- Purpose: line up two formed plastic half-covers of an instrument tower along their right-hand seam, and keep spills at the seam off the electronics.
- Datum: bench under the middle of the pipetting head's channel grid, in the instrument's middle plane; X rearward, Y to the left, Z up.
- Seam: an arc through X 111.5 at Z 10, X 109 at Z 280 and X 92 at Z 550. The covers' outsides there lie at Y -111.5, -116.5 and -103.
- Covers: 3.5 mm thick, varying by a few tenths, with a 1.2 mm gap. The front one is fitted first and stays; the rear one slides on from behind and comes off for service.
- Below: a carrying handle, with its top at Z 154.
- Inboard: circuit boards on the frame's right side, from Z 179 up.
- Above: another strip. Its underside slopes at 45°, falling outward, through Y -100, Z 500.6.
- No load but the cover's push.
- 150 a year.

The strip follows a wall that curves in two directions, at 150 a year. Powder-printed PA12 gives that shape without a tool.

It is bonded inside the front cover over a land 12 mm wide, with 0.28 mm left for adhesive that also fills the wall's scatter. Behind the seam, a second land reaches 8.4 mm under the rear cover with 0.35 mm of play. A 1.2 mm chamfer on its rear edge lets the cover slide on.

Between the lands, right behind the gap, runs a gutter 3 mm wide. Its floor lies 1.4 mm inside the covers' inner face and still has 2 mm of nylon behind it. Liquid that enters the seam runs down it and drips on to the handle, below the boards.

The upper end is cut at 45°, falling outward, so the strip above overhangs it like a shingle, with 0.6 mm of height between them. The lower end stops at Z 155.5, 1.5 mm above the handle. Printed lengths vary by about 0.3 %, here 1 mm, which is more than the upper gap can take. So the strip is bonded with that gap set to 0.6 mm, and the lower end takes up the variation; the longest strip still clears the handle by 0.5 mm.

CAD program (build123d, mm):

```python
"""Right upper seam strip."""

from functools import cache
from itertools import accumulate, pairwise
from math import cos, radians, sin, tan
from build123d import *

SIDES = RIGHT, LEFT = -1, 1
REAR = (1, 0, 0)
FOOT_OUTLINE = [(-36, 120), (10, 127), (68, 132.5), (127, 134.5), (175, 132.5), (210, 126), (242, 113), (267, 94), (286, 67), (296, 33), (299, 0)]
WALL, INSIDE_R = 3.5, 2  # formed wall of both covers
DRAFT = 2
STRIP_X, STRIP_T, GUTTER, LAP_LEAD_IN = (-13.5, 9), 3.4, (3, 1.4), 1.2
STRIP_BOND, LAP_GAP = 0.28, 0.35  # to the front and the rear cover: they take up the formed walls' scatter
UPPER_STRIP_Z, LOWER_STRIP_Z = (155.5, 520), (30, 80)  # over and under the carrying handles
SCARF = (100, 500)
TOWER_ROWS = [(10, 111.5, 111.5, 280, 4), (280, 109, 116.5, 256, 3), (550, 92, 103, 195, 3)]
NOSE_X, BACK_FULLNESS = 46, 2.1
RUN_ON = 28  # each half's skin runs on past the seam, to be trimmed
CROWN_X, CROWN_Z, CROWN_R, CROWN_ACROSS = 92, 538, 320, 560
BAY_X = 238


def span(x, y, z, mode=Mode.ADD):
    """A block between two values on each axis."""
    with Locations(((x[0] + x[1]) / 2, (y[0] + y[1]) / 2, (z[0] + z[1]) / 2)):
        Box(abs(x[1] - x[0]), abs(y[1] - y[0]), abs(z[1] - z[0]), mode=mode)


def both(half):
    return -half, half


def tower_curve(row, way, inset=0.0, run_on=RUN_ON):
    """Points of a level section from seam to seam, round the front (way -1) or the back (way 1)."""
    z, seam, half, back, front_fullness = row
    deep, n = (seam - NOSE_X, front_fullness) if way < 0 else (back - seam, BACK_FULLNESS)
    lean = tan(radians(DRAFT))

    def spot(angle):
        r = (abs(cos(angle)) ** n + abs(sin(angle)) ** n) ** (-1 / n)
        u = deep * r * cos(angle)
        return Vector(seam + way * u, (half - lean * u) * r * sin(angle), z)

    side = []
    for degrees_round in (0, 12, 24, 34, 44, 53, 62, 71, 80, 89.9):
        a = radians(degrees_round)
        along = (spot(a + 1e-4) - spot(a - 1e-4)).normalized()
        side.append(spot(a) - Vector(way * along.Y, -way * along.X, 0) * inset)
    if run_on:
        side += [side[-1] + Vector(-way, lean, 0) * run_on * k for k in (0.45, 1)]
    return [Vector(p.X, -p.Y, z) for p in side[:0:-1]] + side


def tower_loft(way, inset):
    sections = []
    for row in TOWER_ROWS:
        points = tower_curve(row, way, inset, RUN_ON + inset)
        steps = [0, *accumulate((b - a).length for a, b in pairwise(tower_curve(TOWER_ROWS[1], way)))]
        sections.append(Wire([Edge.make_spline(points, parameters=steps), Edge.make_line(points[-1], points[0])]))
    return Solid.make_loft(sections)


def above_crown(way, inset):
    """All that lies over the tower's domed top."""
    r, top, lean, turn = CROWN_R - inset, CROWN_Z - inset, radians(DRAFT), radians(35 if way > 0 else 14)
    on_arc = lambda a: (CROWN_X + way * r * sin(a), top - r * (1 - cos(a)))
    start, end = on_arc(lean), on_arc(turn)
    far = (start[0] - way * 70, start[1] + 70 * tan(lean))
    with BuildPart() as sky:
        with BuildSketch(Plane.XZ):
            with BuildLine():
                ThreePointArc(start, on_arc((lean + turn) / 2), end)
                Polyline(end, (end[0], top + 60), (far[0], top + 60), far, start)
            make_face()
        revolve(axis=Axis((0, 0, CROWN_Z - CROWN_ACROSS), (1, 0, 0)), revolution_arc=40)
    return sky.part.rotate(Axis((0, 0, CROWN_Z - CROWN_ACROSS), (1, 0, 0)), -20)


def edges_where(part, test):
    return [edge for edge in part.edges() if test(edge.bounding_box())]


@cache
def tower_room(way, inset):
    """What lies this far inside the front (way -1) or rear (way 1) half of the tower, at the seam."""
    with BuildPart() as room:
        add(tower_loft(way, WALL + inset))
        add(above_crown(way, WALL + inset), mode=Mode.SUBTRACT)
        fillet(edges_where(room, lambda box: box.min.Z > 490 and box.size.X > 10), INSIDE_R)
    return room.part


def along_seam(front, rear):
    """A slab right across the tower, between two distances behind the seam."""
    edges = [[(seam + shift, z) for z, seam, *_ in TOWER_ROWS] for shift in (front, rear)]
    with BuildPart() as slab:
        with BuildSketch(Plane.XZ):
            with BuildLine():
                for edge in edges:
                    ThreePointArc(*edge)
                for k in (0, -1):
                    Line(edges[0][k], edges[1][k])
            make_face()
        extrude(amount=140, both=True)
    return slab.part


@cache
def seam_strip():
    """All round the seam: the bonded land, the gutter, and the land that the rear cover slides on to."""
    (front, rear), (wide, deep) = STRIP_X, GUTTER
    with BuildPart() as strip:
        for way, inset, between in ((-1, STRIP_BOND, (front, -wide / 2)), (-1, deep, both(wide / 2)), (1, LAP_GAP, (wide / 2, rear))):
            add(tower_room(way, inset) & along_seam(*between))
        chamfer(strip.faces().sort_by(Axis.X)[-1].edges().filter_by(lambda edge: edge.bounding_box().max.Z > LOWER_STRIP_Z[0]), LAP_LEAD_IN)
        add(tower_room(-1, STRIP_T), mode=Mode.SUBTRACT)
    return strip.part


def under_scarf(lift):
    """Both sides of the tower, up to a face that falls outward at 45 degrees."""
    y, z = SCARF
    with BuildPart() as sides:
        with BuildSketch(Plane.YZ):
            Polygon((y - 10, 0), (y + 20, 0), (y + 20, z + lift - 20), (y - 10, z + lift + 10), align=None)
            mirror(about=Plane.YZ)
        extrude(amount=BAY_X, dir=REAR)
    return sides.part


side = RIGHT
between = UPPER_STRIP_Z

with BuildPart() as strip:
    add(seam_strip())
    span((0, BAY_X), (0, side * FOOT_OUTLINE[0][1]), between, Mode.INTERSECT)
    add(under_scarf(0), mode=Mode.INTERSECT)

result = strip.part
```
